- Foot of a panning camera head: it joins the head's fixed post to a sheet-metal riser.
- Datum: centre of the underside. The riser's top is 3 mm sheet with four 6.6 mm holes on 76 x 76 mm and a 62 mm opening in the middle.
- The post's flange is 61.95 mm across and 8 mm thick, with four M4 threads on 34 x 34 mm, one 5 mm dowel 24 mm from the axis and, opposite the dowel, a 4.5 mm drain hole 27 mm from the axis. It rests 9 mm above the datum.
- The turning head's nose, 52 mm across, reaches down to 18 mm above the datum; the head's underside is at 38 mm.
- A cable rises through the centre.
- Load: about 5.5 kg, centred 100 mm above the base, with 3 g jolts.
- Rain may get in and must get out.
- 50 per year.

Jolts put 5.5 x 9.81 x 3 = 160 N about 136 mm above the riser, or 22 N m. Over a 76 mm screw pitch that is roughly 290 N on a pair of M6, which threads 12 mm deep in 6061 carry easily.

The base is a 104 mm square block, 36 mm high, so the head turns 2 mm above it. A 62 mm pocket, 27 mm deep, centres the post's flange and leaves the head's nose 5 mm of room all round. The 9 mm floor takes four screws from below, the dowel's 5.1 mm hole, a 32 mm cable opening and a 4.5 mm drain over the riser's opening.

It is milled from both sides, with three shallow flutes on each flank, and powder coated. The pocket, the dowel's hole and the threads are masked: the flange has only 0.05 mm of play, and powder 0.06 mm thick on each wall would take 0.12 mm.

The part in CadQuery (millimetres):

```python
"""Pan base."""

import cadquery as cq


def grid(across, along, centre=(0, 0)):
    """The four corners of a hole pattern."""
    return [(centre[0] + i * across / 2, centre[1] + k * along / 2) for i in (-1, 1) for k in (-1, 1)]


CLEAR = {3: 3.4, 4: 4.5, 5: 5.5, 6: 6.6, 8: 9, 10: 11, 12: 13, 16: 17}  # clearance holes
BASE_W = 104
BASE_H = 36
BASE_SCREWS = grid(76, 76)
POST_SCREWS = grid(34, 34)
POST_SUNK = 27
POST_DOWEL = (24, 0)
POST_DRAIN = (-27, 0)


def rod(d, z0, z1, at=((0, 0),)):
    return cq.Workplane("XY", origin=(0, 0, z0)).pushPoints(at).circle(d / 2).extrude(z1 - z0)


def tapped(d, z0, z1, at=((0, 0),)):
    """Blind threads from z0 up to z1, with the tap drill running on."""
    core = {3: 2.5, 4: 3.3, 5: 4.2, 6: 5}[d]
    return rod(d, z0, z1, at).union(rod(core, z0, z1 + 3 * (d - core), at))


flutes = [(side * (BASE_W / 2 + 5), y) for side in (-1, 1) for y in (-28, 0, 28)]
flutes += [(y, x) for x, y in flutes]

base = (
    cq.Workplane("XY")
    .rect(BASE_W, BASE_W)
    .extrude(BASE_H)
    .edges("|Z")
    .fillet(12)
    .cut(rod(16, 0, BASE_H, flutes))  # flutes
    .cut(rod(62, BASE_H - POST_SUNK, BASE_H))
    .cut(rod(32, 0, BASE_H))
    .cut(rod(CLEAR[4], 0, BASE_H, [*POST_SCREWS, POST_DRAIN]))
    .cut(rod(5.1, 0, BASE_H, [POST_DOWEL]))
    .cut(tapped(6, 0, 12, BASE_SCREWS))
)

result = base
```
